A gripper's slider runs on this rod, through a fixed ball bush with an 8 mm bore and 24 mm length, over a stroke of 16.1 mm. The lower 11 mm stand in a plastic foot and the upper 9 mm in a plastic hub, each held by an M3 screw along the axis that enters up to 6 mm; at the ends of the stroke the foot must stay 1.5 mm and the hub 2.4 mm clear of the bush. In a jam that the fingers share it carries 203 N along its axis and a bending moment of 2 N m, and 200 are needed each year.

Balls roll directly on this surface, so it has to be hard and ground. Bought 8 mm shafting to g6 has both, and only its ends need work.

The length is a sum: 11 mm in the foot, 1.5 mm gap, 24 mm of bush, 16.1 mm of stroke, 2.4 mm gap and 9 mm in the hub make 64 mm. Bending is no problem: 2 N m on a 7.99 mm round gives about 40 MPa.

The skin is hard but the core is soft, so each end can be faced, drilled 10 mm deep and tapped M3 for 8 mm. That is more than the screws need and leaves room for the tap's lead. A 0.4 mm chamfer keeps the ends from shaving the plastic seats or catching the bush's seals. I leave out flats and cross holes: the rod is round throughout and can be fitted at any angle.

CAD program (OpenSCAD, mm):

```openscad
// Guide rod. z = 0 is its lower end.

$fn = 96;

M3 = 3;
ROD_D = 7.99;
ROD_L = 64;
ROD_CHAMFER = 0.4;
ROD_THREAD_L = 8;
ROD_TAP_DRILL = 2.5;
ROD_DRILL_L = 10;
ROD_MOUTH = 0.15;
eps = 0.01;

module rod_blank() {
    r = ROD_D / 2;
    rotate_extrude()
        polygon([
            [0, 0],
            [r - ROD_CHAMFER, 0],
            [r, ROD_CHAMFER],
            [r, ROD_L - ROD_CHAMFER],
            [r - ROD_CHAMFER, ROD_L],
            [0, ROD_L]
        ]);
}

// Threaded hole with a 90 degree mouth, down from z = 0
module end_hole() {
    rotate_extrude()
        polygon([
            [0, -ROD_DRILL_L],
            [ROD_TAP_DRILL / 2, -ROD_DRILL_L],
            [ROD_TAP_DRILL / 2, -ROD_THREAD_L],
            [M3 / 2, -ROD_THREAD_L],
            [M3 / 2, -ROD_MOUTH],
            [M3 / 2 + ROD_MOUTH + eps, eps],
            [0, eps]
        ]);
}

difference() {
    rod_blank();
    translate([0, 0, ROD_L]) end_hole();
    rotate([180, 0, 0]) end_hole();
}
```
